This is the rigid body of an idler roller that turns about a fixed 12 mm axle. It carries an elastic cover outside and a ball bearing in each end. Lengths run from one end face, z = 0, along the roller's axis.

- Cover: inside diameter 43 mm, from z = 0 to 170, bonded on at about 100 °C.
- Bearings: 32 mm outside (0/−0.011), 10 mm wide, 0.6 mm corners. They occupy z = 0 to 10 and z = 160 to 170.
- Each bearing's shield reaches 28 mm diameter and its still inner ring 18.4 mm. Touch neither.
- The outer rings turn with this part and must not creep. Mean internal play is only 0.010 mm.
- Load: 1,000 N across the cover, up to 584 N at one bearing; 200 N side thrust either way.
- Bearings must come out without heat.
- 5 to 40 °C, wiped with a damp soapy cloth; no rust.
- Mass up to 1.3 kg.
- 2,000 a year.

The two bearings and the cover settle most of the outline, so the main questions are the metal and the fit. I choose 304 stainless tube: it needs no plating, and from 20 to 40 °C its seats outgrow the bearings by only about 0.003 mm.

The tube is sawn, then turned and bored from each end. The seats are 31.988 mm, which is 0.012 mm tight on a 32 mm ring. That is a light press which stops creep, leaves play in a typical bearing and needs no adhesive.

Each seat is 10 mm deep, so the bearing ends flush. The 28 mm through bore leaves a shoulder that meets only the outer ring and carries the side thrust. A 0.4 mm corner radius clears the bearing's 0.6 mm corner, and a 0.5 mm chamfer leads the bearing in.

The wall is 5.5 mm round the seats and 7.5 mm between them. With 1,000 N at mid-span, bending stress is about 6 MPa. Mass is about 138 cm³ × 7.9 g/cm³ = 1.1 kg.

The model, in OpenSCAD:

```openscad
// Core. Stainless tube with a bearing seat in each end.

$fn = 192;

BEARING_D = 32;
BEARING_W = 10;
LENGTH = 170;
CORE_D = 43;
CORE_BORE = 28;  // leaves shoulders that touch the outer rings only
INTERFERENCE = 0.012;  // a light press, which holds the turning outer ring and leaves the balls their play
SEAT_D = BEARING_D - INTERFERENCE;  // housing seat 6201, bored to the middle of ISO 286 32 M7
SEAT_DEPTH = BEARING_W;  // the bearings end flush
SEAT_CHAMFER = 0.5;
SEAT_CORNER = 0.4;  // at the shoulder, clear of the bearing's corner

eps = 0.01;

// Cutter for one seat, open at z = 0
module seat() {
    r = SEAT_D / 2;
    rotate_extrude()
        polygon(concat(
            [
                [0, -eps],
                [r + SEAT_CHAMFER + eps, -eps],
                [r, SEAT_CHAMFER]
            ],
            [for (a = [0 : 7.5 : 90])
                [r - SEAT_CORNER + SEAT_CORNER * cos(a),
                 SEAT_DEPTH - SEAT_CORNER + SEAT_CORNER * sin(a)]],
            [[0, SEAT_DEPTH]]
        ));
}

difference() {
    cylinder(d = CORE_D, h = LENGTH);
    translate([0, 0, -1])
        cylinder(d = CORE_BORE, h = LENGTH + 2);
    seat();
    translate([0, 0, LENGTH])
        mirror([0, 0, 1])
            seat();
}
```
